Make the upper half of a drone's slide-in battery case, which also locks the pack in the aircraft and gives the fingers a grip. Datum: the case's seam, on the centre line at the front end, y toward the tail. The lower half, to which the lid is welded, is 24.6 wide and 88 long. Inside, a circuit board ends at y 18.6 with its top at the seam, a bulkhead stands from 18.7 to 19.7, and a pouch cell 22 mm wide and 11.4 thick reaches from 20.8 to 85.8 and 4.9 above the seam; a film thermistor on top of it reaches 5.4. A contact block, 10 × 4 mm, faces forward. The aircraft leaves 6.7 mm of height above the seam and a tail doorway 30.5 mm wide, with inner jamb faces at y 78.5 and an outer face at 80.5. In a 1 m drop the 37 g pack may pull with about 36 N. The yearly number is 100,000.

Latching and release should need no loose parts, so two sprung arms grow from the lid's sides, and the whole is injection moulded in ABS. Each is 1.4 mm thick, with a barb that sits 0.25 mm inside the jamb and overlaps it by 0.65 mm. Over the 10.8 mm from root to barb, snapping in strains the root by 1.5 × 1.4 × 0.65 / 10.8² = 1.2%, which ABS stands repeatedly. In a drop each carries 18 N, 1.3 mm off its middle: 18 / 8 + 18 × 1.3 / 1.9 = 15 MPa.

Behind the tail the arms widen into ribbed pads: pinching them frees the barbs, and the same grip draws the pack out.

Ribs inside hold the board down, and others reach 1.5 mm into the lower half to locate the lid. The front has a doorway for the contacts, and four slots over the board let out heat and the charge lamp's light.

The cell needs room to swell. With age a pouch cell may thicken by a tenth, here 1.1 mm, but the roof's inside, 5.55 above the seam, leaves 0.65 over the 11.4 mm cell and only 0.15 over the thermistor. A higher roof is no cure: swollen, that cell and its thermistor would reach 4.9 + 1.14 + 0.5 = 6.54, which leaves 0.16 of the aircraft's 6.7 for roof and play. The pack's designer is therefore asked for a cell at most 10.4 mm thick, which costs about 9% of the charge: 10.4 × 1.1 + 0.5 = 11.9 mm, in the 12.05 mm between the cell's seat and the roof. The lid is drawn for that cell, and mustn't be welded over the 11.4 mm one.

The model, in CadQuery:

```python
"""Battery lid. The origin is the aircraft's: the brief's datum lies at y -18, z 18.5."""

import math
import cadquery as cq

WALL, DRAFT = 1.0, 1.0
SHUT_OFF = 4  # the lean of every step in a parting, where the mould's halves shut on each other
TAIL_Y = 62.5
NECK_Y = 61.5
BOARD_T = 1.0
PACK_HALF = 12.3
PACK_FRONT = -18
PACK_REAR = 70
Z_PACK = 11
PACK_H = 14
LATCH_X = 15
LATCH_T = 1.4
LATCH_H = 5.7
LATCH_ROOT = 49
LATCH_BARB = 0.9
CATCH_Y = NECK_Y - WALL - 0.25
LATCH_PAD_DROP = 6
CELL = (22, 65, 10.4)  # no thicker, so that it can swell by a tenth under the roof
PACK_BOARD = (22, 17.4)
Z_PACK_BOARD = Z_PACK + 6.5
PACK_BOARD_Y = PACK_FRONT + 1.2 + PACK_BOARD[1] / 2
BULKHEAD_Y, CELL_Y = PACK_BOARD_Y + PACK_BOARD[1] / 2 + 0.1, PACK_REAR - 2.2 - CELL[1]  # their front faces


def lean(height, draft=DRAFT):
    return abs(height) * math.tan(math.radians(draft))


def rect(width, length, r=0):
    sketch = cq.Sketch().rect(width, length)
    return sketch.vertices().fillet(r).reset() if r else sketch


def slab(x0, x1, y0, y1, z0, z1, r=0, draft=DRAFT):
    """A block that has its size at z0 and narrows toward z1."""
    plane = cq.Workplane("XY", origin=((x0 + x1) / 2, (y0 + y1) / 2, z0))
    base = rect(x1 - x0, y1 - y0, r)
    if not draft:
        return plane.placeSketch(base).extrude(z1 - z0)
    d = lean(z1 - z0, draft)
    end = rect(x1 - x0 - 2 * d, y1 - y0 - 2 * d, r and r - d)
    return plane.placeSketch(base, end.moved(cq.Location(cq.Vector(0, 0, z1 - z0)))).loft(ruled=True)


def drafted(profile, height, draft):
    """A closed profile drawn out along z, narrowing with sharp corners."""
    wire = profile.val()
    end = wire.offset2D(-lean(height, draft), "intersection")[0].translate(cq.Vector(0, 0, height))
    return cq.Workplane(obj=cq.Solid.makeLoft([wire, end], True))


Z_PACK_SEAM = Z_PACK_BOARD + BOARD_T
Z_PACK_TOP = Z_PACK + PACK_H
LEDGE_Y = (PACK_BOARD_Y - 6, PACK_BOARD_Y + 3)


def pack_tub(t):
    """The upper half of the battery's case from its seam, t mm under the skin."""
    return (
        slab(-PACK_HALF + t, PACK_HALF - t, PACK_FRONT + t, PACK_REAR - t, Z_PACK_SEAM, Z_PACK_TOP - t, 1.6 - 0.8 * t, 0.7)
        .faces(">Z").edges().fillet(1.2 - 0.7 * t)
    )


def latch_arm():
    """A sprung arm beside the pack with a barb, and behind the tail a ribbed pad: finger and thumb pinch both pads and draw the pack out."""
    inner, crank, pad = LATCH_X - LATCH_T, TAIL_Y + 0.4, LATCH_X + 1
    seam = cq.Workplane("XY", origin=(0, 0, Z_PACK_SEAM))
    ribs = [p for k in range(4) for p in ((pad + 0.4, PACK_REAR - 0.6 - 1.5 * k), (pad, PACK_REAR - 1.35 - 1.5 * k))]
    grip = [(pad - LATCH_T, crank + 1.5), (pad - LATCH_T, PACK_REAR), (pad, PACK_REAR), *ribs]
    plan = (
        seam.moveTo(PACK_HALF - 0.6, LATCH_ROOT + 0.5)
        .lineTo(PACK_HALF - 0.1, LATCH_ROOT + 0.5)
        .threePointArc((PACK_HALF + 0.05, LATCH_ROOT + 0.15), (PACK_HALF + 0.4, LATCH_ROOT))
        .lineTo(inner - 0.4, LATCH_ROOT)
        .threePointArc((inner - 0.12, LATCH_ROOT + 0.12), (inner, LATCH_ROOT + 0.4))
        .lineTo(inner, crank + 0.5)
        .polyline(
            [*grip, (LATCH_X, crank), (LATCH_X, CATCH_Y), (LATCH_X + LATCH_BARB, CATCH_Y),
             (LATCH_X + LATCH_BARB, CATCH_Y - 0.4), (LATCH_X, CATCH_Y - 3), (LATCH_X, LATCH_ROOT - 0.4),
             (PACK_HALF + 0.7, LATCH_ROOT - 1.6)],
            includeCurrent=True,
        )
        .threePointArc((PACK_HALF + 0.1, LATCH_ROOT - 2.2), (PACK_HALF - 0.1, LATCH_ROOT - 3))
        .lineTo(PACK_HALF - 0.6, LATCH_ROOT - 3)
        .close()
    )
    pad_plan = cq.Workplane("XY", origin=(0, 0, Z_PACK_SEAM)).polyline(grip).close()
    # the pad's top falls away behind the tail
    slope = (
        cq.Workplane("YZ", origin=(PACK_HALF, 0, 0))
        .polyline([(crank, Z_PACK_SEAM + LATCH_H), (PACK_REAR + 0.5, Z_PACK_SEAM + 0.3), (PACK_REAR + 0.5, Z_PACK_SEAM + LATCH_H)])
        .close()
        .extrude(pad + 1 - PACK_HALF)
    )
    return drafted(plan, LATCH_H, 0.6).union(drafted(pad_plan, -LATCH_PAD_DROP, 0.6)).cut(slope)


arm = latch_arm()
lid = pack_tub(0).cut(pack_tub(0.95)).union(arm).union(arm.mirror("YZ"))

# ribs that hold the board down and locate the lid in the tray
x0, x1 = PACK_HALF - 2.1, PACK_HALF - 0.6
y0, y1 = BULKHEAD_Y + WALL + 0.05, CELL_Y - 0.1
ribs = [slab(x0, x1, y - 0.5, y + 0.5, Z_PACK_SEAM, Z_PACK_TOP - 0.6, draft=-0.7) for y in LEDGE_Y]
ribs += [
    slab(x0, x1, y0, y1, Z_PACK_SEAM, Z_PACK_TOP - 0.6, draft=-0.6),
    slab(x0, PACK_HALF - WALL, y0, y1, Z_PACK_SEAM, Z_PACK_SEAM - 1.5, 0.45, 0),
]
for rib in ribs:
    lid = lid.union(rib).union(rib.mirror("YZ"))
lid = lid.union(slab(-7, 7, PACK_REAR - 1.9, PACK_REAR - 0.6, Z_PACK_SEAM, Z_PACK_TOP - 0.6, draft=-0.7))
lid = lid.union(slab(-7, 7, PACK_REAR - 1.9, PACK_REAR - 1, Z_PACK_SEAM, Z_PACK_SEAM - 1.5, draft=0))

# doorway of the contact block, above the board
lid = lid.cut(slab(-5.4, 5.4, PACK_FRONT - 1, PACK_FRONT + 1.6, Z_PACK_SEAM, Z_PACK_SEAM + 4.2, draft=SHUT_OFF))

# vents, through which the charge lamp shows
vents = (
    cq.Workplane("XY", origin=(0, PACK_BOARD_Y + 3, Z_PACK_TOP))
    .rarray(2.6, 1, 4, 1)
    .slot2D(7, 1.3, 90)
    .extrude(-WALL)
)
result = lid.cut(vents)
```
